A roll of stretch film stands on this part and turns with it while the film is drawn off.

Datum: the top of a cork friction disc, 100 mm in diameter, on which the part turns.

- It runs round a fixed upright steel spindle of 22 mm.
- The roll weighs 20 kg and has a cardboard core of 76 mm bore. Its lower end must stand 33 mm above the datum, so that the film stays on the rollers beside it.
- The operator drops the roll on from above without looking, so the core must find its own centre.
- From 77 mm height a tube of 45 mm outside rises round the spindle to an upper centring piece. Its end is bored to 41 mm for a depth of 26 mm, and it must turn with this part.
- No lubrication; it would soil the film. 300 a year.

It has to slide dry on a steel spindle, which acetal does well. At 300 a year it is turned from rod: a mould wouldn't pay, and walls this thick would sink in one.

The bore is 22.3 mm, free on the spindle. The base, 95 mm in diameter, rests on the cork over nearly its full width, so the roll's own weight provides the drag.

At 33 mm a shoulder of 86 mm carries the core's end. Twenty kilograms on that ring give about 0.15 MPa, which cardboard stands. Above it a 75 mm band, 12 mm high, centres the 76 mm core with half a millimetre of play at each side. From there the part tapers to 44 mm at its top. A leaning roll can lie against the 45 mm tube, 15.5 mm off centre; the taper catches 16 mm, so the core still slides into place. A taper that stopped at 54 mm would catch only 11 mm: the core could land on a flat ledge, 4.5 mm wide, round the tube's foot and hang there, 44 mm too high. Even one that stopped at 45 mm would leave a small step, because the tube's end has a chamfer of half a millimetre.

A spigot of 41.1 mm, 25 mm long, is pressed into the tube's 41 mm seat and makes both turn together.

The part in OpenSCAD (millimetres):

```openscad
// Lower cone.

$fn = 180;

ROLL_SEAT = 33;

CONE_H = 77;
SPIGOT = 25;
SPIGOT_D = 41.1;
REEL_TUBE = 45;  // its end is chamfered by 0.5; the taper meets it there, so that no ledge stops the core

function unit(v) = v / norm(v);

// Revolves [diameter, z] corners about z; a third number chamfers a corner.
module turn_section(corners) {
    n = len(corners);
    flat = [for (c = corners) [c[0] / 2, c[1]]];
    points = [
        for (k = [0 : n - 1])
            each (len(corners[k]) > 2
                ? [for (j = [n - 1, 1]) flat[k] + corners[k][2] * unit(flat[(k + j) % n] - flat[k])]
                : [flat[k]])
    ];
    rotate_extrude() polygon(points);
}

turn_section([
    [22.3, 0, 0.5],
    [95, 0, 1],
    [95, 12, 1],
    [86, 12],
    [86, ROLL_SEAT, 0.5],
    [75, ROLL_SEAT],
    [75, ROLL_SEAT + 12],
    [REEL_TUBE - 1, CONE_H],
    [SPIGOT_D, CONE_H],
    [SPIGOT_D, CONE_H + SPIGOT, 1],
    [22.3, CONE_H + SPIGOT, 0.5]
]);
```
